Wires arrive at a robot joint's round control board and plug into it. A tug on them must not reach the plugs, so they need an anchor just above the board.

- Two of the board's own screws are available, M3 × 14, 66.5 mm apart. Below the 1.6 mm board their threaded posts are 6.3 mm deep.
- The bundle is up to 5.4 mm thick. It crosses square to the line between the screws, midway, and is tied 5.5 mm from that line toward the board's centre.
- The tie must not slip off the end.
- Soldered parts and live contacts lie under and around the anchor.
- The wires are tied by hand during assembly.
- 6,000 a year.

Live contacts nearby rule out bare metal, and at 6,000 a year a small mould makes sense. PA6 with 30 % glass is tough enough for a cable tie pulled tight, and stiffens the long bar against a tug.

Two feet, 7 mm high, stand on the board under its screws. That height leaves 5.4 mm of each M3 × 14 screw in its post, without touching bottom. A bar 6 mm wide and 2.4 mm thick joins the feet, with 4.6 mm free beneath it for soldered parts.

A tongue 7 mm wide reaches from the middle toward the board's centre. The tie goes round tongue and bundle together. A crosspiece, 10 mm wide, at the tongue's end stops the tie from sliding off.

The top is one flat face. From it the feet narrow by 0.2 mm and the holes widen by 0.1 mm on the radius, so the piece leaves a plain two-part mould without slides.

A tug sets the bar's section and its glass. With its ends held fast, 30 N by hand along the bundle bends it with 30 × 66.5 / 8 = 249 N mm. On a section of 2.4 × 6² / 6 = 14.4 mm³ that is 17 MPa. Pulled down toward the board, the section is 6 × 2.4² / 6 = 5.8 mm³, and the same 30 N gives 43 MPa. The moist material bears about 110 MPa, so the bar holds even if its ends give and both stresses double. In plain PA6, which yields at about 45 MPa when moist, a bar 4 mm wide and 1.6 mm thick would see 58 MPa along the bundle, and would yield at 9 N downward.

The part in CadQuery (millimetres):

```python
"""Tie bar large, in PA6 with 30 % glass. Bridges two board screws; the harness is tied to its tongue."""

import math

import cadquery as cq

LUG_R = 47
TIE_H = 7
TIE_T = 2.4
TIE_W = 7
TIE_REACH = 9

half = LUG_R * math.sin(math.radians(45))
top = cq.Workplane("XY", origin=(0, 0, TIE_H))

tongue = top.center(-TIE_REACH / 2, 0).rect(TIE_REACH, TIE_W).extrude(-TIE_T)
tongue_end = (
    top.center(-TIE_REACH, 0)
    .rect(1.6, TIE_W + 3)
    .extrude(-TIE_T)
    .edges("|Z")
    .fillet(0.6)
)
bar = top.rect(6, 2 * half).extrude(-TIE_T).union(tongue).union(tongue_end)

post = cq.Workplane(obj=cq.Solid.makeCone(3.2, 3.4, TIE_H))
bore = cq.Workplane(obj=cq.Solid.makeCone(1.8, 1.7, TIE_H))
for y in (half, -half):
    bar = bar.union(post.translate((0, y, 0))).cut(bore.translate((0, y, 0)))

result = bar
```
